One of two upright plates that flank the end of a quadcopter's arm. It is the landing foot and guards the motor. Datum: motor axis along the arm (outboard positive), height above ground.
- Arm: 23 square, heights 35 to 58, ending at +26; the plate lies on its side. An M3 cross bolt passes at (+8, 46.5).
- Motor plate, 4 thick, heights 58 to 62: tabs 7 long at -35.5 and +33.5. Between -18 and +18 it overhangs the plate.
- Tie plate, 3 thick, heights 32 to 35: tab 15 long at +6.
- End cap's M3 standoffs: (52.5, 61) and (32.3, 5).
- The motor's bell, radius 27, turns above height 73.
- Tabs project 2. Sheet varies by ±0.15, the arm by ±0.2.
- Hard landing: 87 N up through each plate.
- Replaceable with hand keys; 2,400 a year.

A flat plate can be foot, bracket and guard at once, and a broken one is cheap to swap. I rout it from 2 mm phenolic laminate, as thick as the tabs are long, so no tab stands proud.

With its corners rounded, the foot meets the ground from about 30 to 35 outboard. At the lower standoff hole about 10.5 mm of width remains, so 87 N gives 4 MPa. The outboard edge leans out to 58 near height 62, so a knock on the arm's end meets the guard before the motor. The guard rises to 78 and clears the bell by about 4; above that height, and from the sides, the bell stands bare.

Slots have 0.1 play toward the arm and 0.3 away from it, for the thickness of sheet and arm, and relieved corners. The edge stays 1.8 mm or more from every slot. Inboard the plate runs back to -48 to enclose the inner tab. Two standoff screws and the cross bolt release it sideways.

The model, in build123d:

```python
"""Side plate, drawn flat: x runs along the arm from the motor's axis, y is the height above ground."""

from build123d import *

M3_HOLE = 3.2
TAB_PLAY = 0.2
MORTISE_IN, MORTISE_OUT = 0.1, 0.3  # across a tab, toward the tube and away from it: takes a tube of +-0.2 between sheets of +-0.15
MORTISE_SHIFT = (MORTISE_OUT - MORTISE_IN) / 2
RELIEF_R, RELIEF_IN = 1.0, 0.6  # corner reliefs of tabs and slots
MOTOR_R = 325
TUBE = 23
TUBE_Z = 35
TUBE_MID, TUBE_TOP = TUBE_Z + TUBE / 2, TUBE_Z + TUBE
TIP_CROSS_BOLT = MOTOR_R + 8
SIDE_T, MOTOR_PLATE_T, TIE_T = 2, 4, 3
GUARD_TOP, GUARD_BROW, GUARD_NOSE, GUARD_TOE = (29.5, 78), (50, 78), (58.5, 62), (38, 0)
SIDE_OUTLINE = [(26.5, 0, 4), (*GUARD_TOE, 4.5), (*GUARD_NOSE, 6), (*GUARD_BROW, 3), (*GUARD_TOP, 4), (27, TUBE_TOP, 1),
                (-27.5, TUBE_TOP, 2), (-29.5, 65, 2), (-48, 65, 4.5), (-48, 57, 4), (-6.5, 29.5, 3), (23, 29.5, 14)]
CAP_SCREWS = ((52.5, 61), (32.3, 5))
MOTOR_TABS, MOTOR_TAB_L = (-35.5, 33.5), 7
TIE_TAB, TIE_TAB_L = 6, 15


def rounded(corners):
    """A polygon of (x, y, corner radius)."""
    area = sum(a[0] * b[1] - b[0] * a[1] for a, b in zip(corners, [*corners[1:], corners[0]]))
    with BuildSketch(mode=Mode.PRIVATE) as sketch:
        Polygon(*[c[:2] for c in corners[::1 if area > 0 else -1]], align=None)
        for x, y, radius in corners:
            if radius:
                fillet(sketch.vertices().sort_by_distance((x, y, 0))[0], radius)
    return sketch.sketch


def mortise(length, width):
    """A slot for a tab, relieved in its corners."""
    length, width = length + TAB_PLAY, width + MORTISE_IN + MORTISE_OUT
    with BuildSketch(mode=Mode.PRIVATE) as sketch:
        Rectangle(length, width)
        with GridLocations(length - 2 * RELIEF_IN, width - 2 * RELIEF_IN, 2, 2):
            Circle(RELIEF_R)
    return sketch.sketch


upper, lower = mortise(MOTOR_TAB_L, MOTOR_PLATE_T), mortise(TIE_TAB_L, TIE_T)
with BuildPart() as plate:
    extrude(rounded(SIDE_OUTLINE), SIDE_T)
    with BuildSketch():
        with Locations(*[(x, TUBE_TOP + MOTOR_PLATE_T / 2 + MORTISE_SHIFT) for x in MOTOR_TABS]):
            add(upper)
        with Locations((TIE_TAB, TUBE_Z - TIE_T / 2 - MORTISE_SHIFT)):
            add(lower)
    extrude(amount=SIDE_T, mode=Mode.SUBTRACT)
    with Locations(*CAP_SCREWS, (TIP_CROSS_BOLT - MOTOR_R, TUBE_MID)):
        Hole(M3_HOLE / 2)

result = plate.part
```
